Both ends of a gantry's belt are fixed to its slide by this piece, which presses them into a toothed wall. Coordinates start at the slide's centre, with z = 0 on two ears of the slide's base. The belt's back lies at x = -18.5, from z = -13.3 to -5.3, and each end covers y = 9.5 to 29.5 on its side. The ears span y = ±22.6 to ±29.5 and have M3 threads at x = -14, y = ±25.6; a lip rises at x = -10.3.

Between y = ±19 the slide's floor lies at z = 0. A cover sheet passes at z = 4.5, and the beam's wall at x = -25. At the end of travel an idler of 7.5 mm radius stands at x = -25.5, y = ±37.07, and a cover post, 20 mm wide about x = 0, reaches in to y = ±22. Each belt end may pull with 165 N, over ten teeth. The belt must be changeable with a hand tool. 800 a year.

The teeth carry the 165 N, 17 N each. The clamp only has to keep the belt from climbing out, evenly over both ends, so I use one stiff bar, 59 mm long and 5.55 mm thick, behind both.

There is no room for screws through the bar toward the wall. Instead a tab at each end, 2.8 mm thick, lies on an ear and takes a countersunk M3 from above. The screws' cones centre the tabs and so draw the bar in, until its face is 0.05 mm past the belt's free back. That squeeze holds the teeth in their grooves.

The countersinks are 6.1 mm wide, not the heads' full 6.7 mm. Full ones would leave only 0.05 mm of tab at its inner edge, x = -10.6, which would break out; these leave 0.35 mm. The heads then stand 0.3 mm proud, still 1.4 mm under the cover sheet.

The bar's middle is cut 0.3 mm below the slide's floor, and the tabs end 1.7 mm under the cover sheet. The two back corners are bevelled by 2 mm. Square corners would pass the idlers at only 0.2 mm; bevelled, they keep 0.8 mm.

It is milled from flat 6061 bar. The pressing face is cut together with the tabs' undersides, so the two stay square.

The model, in build123d:

```python
"""Belt clamp. A bar behind both belt ends. The cones of its two screws draw it in, so that it squeezes the belt into the base's teeth. The ears' tops lie at z = 44.5 here (SLIDE_KEEL), not at 0."""

from build123d import *

EDGE_R = 0.5
CLEAR = {3: 3.4, 4: 4.5}
SUNK_HEAD = 6.7  # countersunk M3
HEAD_PROUD = 0.3  # the heads stand above the tabs, so that the countersinks leave 0.35 mm at the tabs' inner edge
BELT_W = 8
BELT_H = 35.2
BELT_BACK = 0.38
CORNER_D = 14
CORNER_X = 25.5
CROSS_X = CORNER_X - CORNER_D / 2 - BELT_BACK  # the belt's runs along the crossbeam
POST_W = 20
SLIDE_X = 60
SLIDE_Y = 38
SLIDE_KEEL = 44.5
BASE_LOW = BELT_H - BELT_W / 2 - 0.5
EAR_X = -POST_W / 2 - 0.6
EAR_END = 29.5
CLAMP_BACK, CLAMP_TAB, CLAMP_BEVEL, CLAMP_GAP, CLAMP_SQUEEZE = -24, 2.8, 2, 0.3, 0.05
CLAMP_FACE = -CROSS_X - BELT_BACK + CLAMP_SQUEEZE
CLAMP_SCREWS = [(-14, 25.6), (-14, -25.6)]
ON_BASE = (Align.CENTER, Align.CENTER, Align.MIN)


def outline(corners):
    """A face through (a, b) corners; a third number rounds that corner."""
    with BuildSketch() as sketch:
        with BuildLine():
            Polyline([c[:2] for c in corners], close=True)
        make_face()
        for a, b, r in (c for c in corners if len(c) == 3):
            fillet(sketch.vertices().sort_by_distance((a, b, 0))[0], r)
    face = sketch.face()
    return face if face.normal_at().Z > 0 else -face


def mirrored(half):
    """The corners on the +y side and their mirror image."""
    return half + [(c[0], -c[1], *c[2:]) for c in reversed(half)]


def clamp_outline():
    return mirrored([(EAR_X, EAR_END, EDGE_R), (CLAMP_BACK + CLAMP_BEVEL, EAR_END), (CLAMP_BACK, EAR_END - CLAMP_BEVEL)])


CLAMP_TOP = SLIDE_KEEL + CLAMP_TAB

with BuildPart() as clamp:
    with BuildSketch(Plane.XY.offset(BASE_LOW)):
        add(outline(clamp_outline()))
    extrude(amount=CLAMP_TOP - BASE_LOW)
    # A tab at each end lies on an ear, and the middle passes under the slide
    with Locations((CLAMP_FACE, 0, 0)):
        Box(SLIDE_X, 2 * EAR_END, SLIDE_KEEL, align=(Align.MIN, Align.CENTER, Align.MIN), mode=Mode.SUBTRACT)
    with Locations((0, 0, SLIDE_KEEL - CLAMP_GAP)):
        Box(SLIDE_X, SLIDE_Y + 2 * CLAMP_GAP, CLAMP_TOP, align=ON_BASE, mode=Mode.SUBTRACT)
    with Locations([(x, y, CLAMP_TOP) for x, y in CLAMP_SCREWS]):
        CounterSinkHole(CLEAR[3] / 2, SUNK_HEAD / 2 - HEAD_PROUD, counter_sink_angle=90)

result = clamp.part
```
